This foot carries a chemical valve on a bench that may stand in acid puddles; 10,000 are needed a year. Measured from its underside and centre, the valve body stands on it at 10 mm height, held by four M4 screws on a 35.5 mm square that pull 420 N each and end 2.5 mm above the underside. The body's underside has four pockets, each spanning 0.8 to 16.75 mm from the centre along the tube and 0.8 to 8.2 mm across it, for locating, and a moulding scar in the middle. Two M6 screws from above hold the foot at (-18.5, -33) and (18.5, 33) mm, x along the tube, with ±5 mm of adjustment along x. Valves stand at 75 mm pitch across the tube.

The plate must anchor four screws without showing metal underneath. I mould it in PVDF, which bears acid fumes. Threaded inserts 5 mm in diameter and 8 mm long sit in blind holes 8.8 mm deep, so 1.2 mm of plastic closes them off. Shear round each is 420 / (π × 5 × 8) = 3.3 MPa.

Ears at opposite corners carry slots of 18 × 7.5 mm, which let an M6 screw move ±6 mm. An ear reaches 42 mm from the centre and the next base 23 mm, so a 65 mm pitch is possible.

The underside is cored 7 mm deep between ribs, which leaves a 3 mm top and 12 mm bosses round the inserts. Four keys 3 mm high enter the body's pockets with 0.1 mm of play a side. A shallow dimple, 8 mm across, clears the moulding scar.

The model, in CadQuery:

```python
"""Mounting plate."""

from math import sqrt
import cadquery as cq

DRAFT = 0.5
CORE_DRAFT = 1
SIDE = 46
CORNER_R = 5
SCREW_PITCH = 35.5
PLATE_H = 10
WALL, BODY_WALL, RIB, ROOT_R = 3, 2.3, 1.6, 0.6
PLAY = 0.2  # of the keys in the body's pockets, both sides together
EAR_X, EAR_Y, EAR_L, EAR_W, EAR_BLEND = -18.5, -33, 27, 18, 3
SLOT_L, SLOT_W = 18, 7.5
DIMPLE_D, DIMPLE_H = 8, 0.5
EAR_POCKET_L, EAR_POCKET_W, EAR_POCKET_AT = 15, 5, (-14, -25.3)
INSERT_D = 5
INSERT_HOLE_H = 8.8
INSERT_BOSS_D = 12
ORIFICE = 15
POCKET_L = 33.5
KEY_W = 2.4
KEY_H = 3
DUCT_R = ORIFICE / 2 + BODY_WALL


def down(z):
    return cq.Workplane(cq.Plane(origin=(0, 0, z), xDir=(1, 0, 0), normal=(0, 0, -1)))


def both_ears(x, y):
    return [(x, y), (-x, -y)]


def drafted(sketch, height):
    return cq.Workplane().placeSketch(sketch).extrude(height, taper=CORE_DRAFT)


half = SIDE / 2
ear_r = EAR_W / 2
ear_right = EAR_X + EAR_L / 2
# the blend between the plate's side and the round end of the ear
blend_h = sqrt((ear_r + EAR_BLEND) ** 2 - EAR_BLEND**2)
blend_end = ear_r / (ear_r + EAR_BLEND)

outline = cq.Workplane().moveTo(-half, half - CORNER_R)
for s in (1, -1):
    outline = (
        outline.lineTo(-s * half, s * (EAR_Y + blend_h))
        .tangentArcPoint(
            (s * (-half - EAR_BLEND * blend_end), s * (EAR_Y + blend_h * blend_end)),
            relative=False,
        )
        .tangentArcPoint((-s * half, s * (EAR_Y - ear_r)), relative=False)
        .lineTo(s * (ear_right - ear_r), s * (EAR_Y - ear_r))
        .tangentArcPoint((s * ear_right, s * EAR_Y), relative=False)
        .lineTo(s * ear_right, -s * (half + EAR_BLEND))
        .tangentArcPoint((s * (ear_right + EAR_BLEND), -s * half), relative=False)
        .lineTo(s * (half - CORNER_R), -s * half)
        .tangentArcPoint((s * half, -s * (half - CORNER_R)), relative=False)
    )

# cored from below
cell = (SIDE - 2 * WALL + RIB) / 3
pocket = cq.Sketch().rect(cell - RIB, cell - RIB).vertices().fillet(1).reset()
core = drafted(pocket, PLATE_H - WALL).faces(">Z").edges().fillet(ROOT_R).val()
cores = (
    cq.Workplane()
    .pushPoints([(0, 0), (cell, 0), (-cell, 0), (0, cell), (0, -cell)])
    .eachpoint(lambda loc: core.moved(loc))
)
corner_pocket = (
    cq.Sketch()
    .push([(cell, cell)])
    .rect(cell - RIB, cell - RIB)
    .reset()
    .push([(SCREW_PITCH / 2, SCREW_PITCH / 2)])
    .circle(INSERT_BOSS_D / 2, mode="s")
    .reset()
    .vertices()
    .fillet(1)
    .reset()
)
corner_cores = (
    drafted(corner_pocket, PLATE_H - WALL)
    .faces(">Z")
    .edges()
    .fillet(ROOT_R)
    .mirror("YZ", union=True)
    .mirror("XZ", union=True)
)
ear_cores = (
    cq.Workplane()
    .pushPoints(both_ears(*EAR_POCKET_AT))
    .slot2D(EAR_POCKET_L, EAR_POCKET_W)
    .extrude(PLATE_H - WALL, taper=CORE_DRAFT)
    .faces(">Z")
    .edges()
    .fillet(ROOT_R)
)

slots = (
    down(PLATE_H)
    .pushPoints(both_ears(EAR_X, -EAR_Y))
    .slot2D(SLOT_L, SLOT_W)
    .extrude(PLATE_H, taper=-DRAFT)
)

# blind, so that a puddle under the plate can't reach the inserts
insert_holes = (
    down(PLATE_H)
    .rarray(SCREW_PITCH, SCREW_PITCH, 2, 2)
    .circle(INSERT_D / 2)
    .extrude(INSERT_HOLE_H, taper=DRAFT)
)

# room for the body's gate scar
dimple = down(PLATE_H).circle(DIMPLE_D / 2).extrude(DIMPLE_H)

key_profile = (
    cq.Sketch().rect(KEY_W, DUCT_R - 1.5 * RIB - PLAY).vertices().fillet(1).reset()
)
key = drafted(key_profile, KEY_H).val()
keys = (
    cq.Workplane()
    .rarray(POCKET_L - KEY_W - PLAY, DUCT_R - RIB / 2, 2, 2)
    .eachpoint(lambda loc: key.moved(loc))
    .translate((0, 0, PLATE_H))
)

plate = (
    outline.close()
    .extrude(PLATE_H, taper=DRAFT)
    .faces(">Z")
    .edges()
    .fillet(0.8)
    .cut(cores)
    .cut(corner_cores)
    .cut(ear_cores)
    .cut(slots)
    .cut(insert_holes)
    .cut(dimple)
    .union(keys)
)

result = plate
```
